Two 6005 ball bearings carry a cooking pot's spindle in one straight-bored cartridge. This part keeps their outer rings apart.

- Cartridge bore: 47 mm. The outer rings are 47 mm in diameter; their facing sides stand 18 mm apart.
- A separate spacer between the inner rings is 18 mm long, held to 0.02 mm, with a rim of 40 mm diameter. It turns with the spindle. Before the spindle is pressed in, this part must keep it within about 0.6 mm of the axis.
- The two lengths must match, or the balls lose their play.
- Axial load: about 150 N from pot and food.
- Warm and greased, closed off from water.
- It must slide in by hand after the first bearing.
- 300 a year.

Length is what counts here. Held to 18 mm within 0.02, this spacer and the inner one can differ by 0.04 mm at most, or 0.02 mm for each bearing. A lathe faces both ends to that easily, and at this load aluminium 6061-T6 is strong enough and quick to turn.

The outside is 46.8 mm, 0.2 mm under the cartridge's bore, so it slides in without a press. The bore is 41 mm. It clears the rotating 40 mm rim by 0.5 mm all round, and the same gap keeps the loose inner spacer near the axis until the spindle arrives.

After 0.5 mm chamfers, a land 1.9 mm wide bears on each ring. That is 262 mm², so 150 N presses with only 0.6 MPa.

The model, in CadQuery:

```python
"""Spin spacer."""

import cadquery as cq

LEAD_IN = 0.5
BEARING_OUTSIDE, BEARING_WIDTH = 47, 12  # 6005
NOSE = 19
HEIGHT = 34
SEAT = 11  # the first bearing's depth behind the nose
SPACER_STEP = 6
SPACER_PLAY = 0.2

length = HEIGHT + NOSE - SEAT - 2 * BEARING_WIDTH

spacer = (
    cq.Workplane("XY")
    .circle((BEARING_OUTSIDE - SPACER_PLAY) / 2)
    .circle((BEARING_OUTSIDE - SPACER_STEP) / 2)
    .extrude(length)
    .edges("%CIRCLE")
    .chamfer(LEAD_IN)
)

result = spacer
```
